This arm carries a gantry loader's saddle out over a machine tool. Distances are outward from the beam's centre. Its underside sits on a plate that ends at 105 mm, with M10 screws at -105, -15 and 75, 14 either side of the centreline, and 8 mm dowels at -60 and 30. The screws thread into a 15 mm nut bar inside the tube, and the dowels reach into it. One flank takes two 1,240 mm rails, 100 apart in height, centred at 822, on welded seats 8 mm thick, and absorber blocks at 310 and 1,350. The top takes a 1,100 mm rack centred at 890, on a welded 5 mm seat, with 6 mm dowels at 452.5 and 1,327.5. The other flank takes a cable tray on M5 screws from 200 to 1,200; switch flags sit below at 405 and 1,255. A sheet cap covers the outer end, and a welded 4 mm plate the rear one. The saddle weighs 660 N loaded, travels out to 1,260 and hangs 166 mm beside the centreline. Sag there should stay below 0.5 mm. Coolant mist; 60 a year.

Sag and twist together ask for a closed section, taller than wide. I take 160 x 80 x 6 rectangular tube in S235, sawn to length. With 660 N at 1,155 mm beyond the plate it sags 0.2 mm; an 80 x 80 x 6 tube would sag 1.1 mm and couldn't hold rails 100 apart.

It runs out to 1,470, past the outer absorber block. The rear end is cut at 15 degrees.

Rolled tube isn't flat enough to bolt down, so 1 mm is milled off the underside from 110 mm inward, which leaves a 5 mm wall at the foot. That comes after welding and stress relief, as do the holes. The M10 holes are 11 mm wide in the bottom wall and tapped in the nut bar; the dowel holes run through both. None goes through the top wall. The rail and rack seats are milled then too, and their threads are tapped through seat and wall. Tray, block, flag and end-cap threads are tapped through the 6 mm walls alone. The rack's two dowel holes come last, reamed through with the rack screwed down.

CAD program (CadQuery, mm):

```python
"""Arm tube. Y = 0 is the beam's centre and outward is -Y; Z = 0 is half way up the tube."""

import math
import cadquery as cq

BOTH = (-1, 1)


def row(count, pitch, middle=0):
    return [middle + (k - (count - 1) / 2) * pitch for k in range(count)]


def grid(us, vs):
    return [(u, v) for u in us for v in vs]


def square(across, along=None):
    return grid(row(2, across), row(2, along or across))


def tan(degrees):
    return math.tan(math.radians(degrees))


CLEAR = {3: 3.4, 4: 4.5, 5: 5.5, 6: 6.6, 8: 9, 10: 11, 16: 17.5}
SHEET, BEND_R = 2, 2
FOLD = SHEET + BEND_R
BEAM_Z = 1750
BLOCK_H = 40
RAIL_PITCH = 60
PIN_D = 6
MODULE = 2
RACK = 24
RACK_PITCH = 125
RACK_LENGTH = 1500
RACK_BACK = RACK - MODULE
RACK_HOLE = RACK_BACK - 8
BEAM_H = 140
BEAM_TOP_Z = BEAM_Z + BEAM_H
X_SEAT_T = 10
X_RAIL_Z = BEAM_TOP_Z + X_SEAT_T
CAP_HOLE_Z = 20
CAP_HOLES = row(2, 40)
ABSORBER_STROKE, ABSORBER_BUTTON = 25, 4
STOP_L = 40
STOP_HOLES = square(22, 36)
Y_STAND_OUT = 16
Y_OVERRUN = 5
FLAG_HOLE = 12
FLAG_EDGE = 20
Y_FLAG = (40, 30)
Y_TRAVEL = (-400, -1260)
PLATE_T, PLATE_Z = 19, X_RAIL_Z + BLOCK_H
PLATE_Y = 105
ARM_W, ARM_H, ARM_WALL, ARM_R = 80, 160, 6, 12  # wall
ARM_FOOT_Z, ARM_SKIM, ARM_FOOT_Y = PLATE_Z + PLATE_T, 1, -PLATE_Y - 5
ARM_UNDER_Z = ARM_FOOT_Z - ARM_SKIM
ARM_Z = ARM_UNDER_Z + ARM_H / 2
ARM_TIP = -1470
ARM_TAIL = 145
TAIL_LEAN = 15
ARM_BOLTS = grid(row(2, 28), row(3, 90, 15))
ARM_DOWELS = grid([0], row(2, 90, 15))
Y_RAIL_L = 1240
Y_RAIL_Y = -822
Y_RAILS = row(2, 100)
Y_RACK_L = 1100
Y_RACK_X = 6
Y_RACK_Y = -890
Y_STOPS = [
    end - s * (STOP_L + Y_OVERRUN + ABSORBER_STROKE + ABSORBER_BUTTON + Y_STAND_OUT)
    for s, end in zip(BOTH, Y_TRAVEL)
]
Y_FLAGS = [end + s * (Y_FLAG[0] - Y_FLAG[1]) / 2 for s, end in zip(BOTH, Y_TRAVEL)]
Y_FLAG_X = -5
Y_TRAY_SCREWS, Y_TRAY_SCREW_Z = row(5, 250, -700), 1986


def rail_holes(length, middle=0):
    return row(math.ceil(length / RAIL_PITCH), RAIL_PITCH, middle)


def rack_holes(length, middle=0):
    return row(math.ceil(length / RACK_PITCH), RACK_PITCH, middle)


def rack_pins(length, middle=0):
    """Two dowel holes to each length of rack, between its last screws."""
    piece = min(length, RACK_LENGTH)
    return [
        x + s * (rack_holes(piece)[-1] - RACK_PITCH / 2)
        for x in row(round(length / piece), piece, middle)
        for s in BOTH
    ]


def flag_holes(reach):
    return grid([FLAG_HOLE], row(2, sum(reach) - 2 * FLAG_EDGE))


def about(centre, points):
    """A hole pattern moved to a centre."""
    return [(centre[0] + u, centre[1] + v) for u, v in points]


Y_RACK_LINE = Y_RACK_X + RACK_HOLE
Y_RACK_PINS = grid([Y_RACK_LINE], rack_pins(Y_RACK_L, Y_RACK_Y))
ARM_CAP_Y = ARM_TIP - FOLD
ARM_END = ARM_TAIL + ARM_H


def rounded_bar(w, h, r):
    """A bar along Y, from the uncut tail end to the tip."""
    return (
        cq.Workplane("XZ", origin=(0, ARM_END, 0))
        .rect(w, h)
        .extrude(ARM_END - ARM_TIP)
        .edges("|Y")
        .fillet(r)
    )


def drills(plane, start, points, d):
    """Pins through one wall, from its lower coordinate."""
    return cq.Workplane(plane).workplane(offset=start).pushPoints(points).circle(d / 2).extrude(ARM_WALL)


def make_arm_tube():
    arm = rounded_bar(ARM_W, ARM_H, ARM_R).cut(
        rounded_bar(ARM_W - 2 * ARM_WALL, ARM_H - 2 * ARM_WALL, ARM_R - ARM_WALL)
    )

    # leaning tail
    lean = ARM_H / 2 * tan(TAIL_LEAN)
    tail = (
        cq.Workplane("YZ")
        .polyline([
            (ARM_TAIL + lean, -ARM_H / 2),
            (ARM_END, -ARM_H / 2),
            (ARM_END, ARM_H / 2),
            (ARM_TAIL - lean, ARM_H / 2),
        ])
        .close()
        .extrude(ARM_W / 2, both=True)
    )
    arm = arm.cut(tail)

    # skimmed foot
    foot = cq.Workplane(origin=(0, ARM_FOOT_Y, -ARM_H / 2)).box(
        ARM_W, ARM_END - ARM_FOOT_Y, ARM_SKIM, centered=(True, False, False)
    )
    arm = arm.cut(foot)

    # underside: bolts, dowels and flags
    under = -ARM_H / 2
    flags = [p for y in Y_FLAGS for p in about((Y_FLAG_X, y), flag_holes(Y_FLAG))]
    arm = arm.cut(drills("XY", under, ARM_BOLTS, CLEAR[10]))
    arm = arm.cut(drills("XY", under, ARM_DOWELS, 8))
    arm = arm.cut(drills("XY", under, flags, 4))

    # sides: rails, end cap and stops on the right, tray on the left
    side = ARM_W / 2 - ARM_WALL
    rails = grid(rail_holes(Y_RAIL_L, Y_RAIL_Y), Y_RAILS)
    cap = grid([ARM_CAP_Y + CAP_HOLE_Z], CAP_HOLES)
    stops = [p for y in Y_STOPS for p in about((y, 0), STOP_HOLES)]
    tray = grid(Y_TRAY_SCREWS, [Y_TRAY_SCREW_Z - ARM_Z])
    arm = arm.cut(drills("YZ", side, rails + cap, 5))
    arm = arm.cut(drills("YZ", side, stops, 6))
    arm = arm.cut(drills("YZ", -ARM_W / 2, tray, 5))

    # top: rack screws and pins
    top = ARM_H / 2 - ARM_WALL
    rack = grid([Y_RACK_LINE], rack_holes(Y_RACK_L, Y_RACK_Y))
    arm = arm.cut(drills("XY", top, rack, 6))
    arm = arm.cut(drills("XY", top, Y_RACK_PINS, PIN_D))
    return arm


result = make_arm_tube()
```
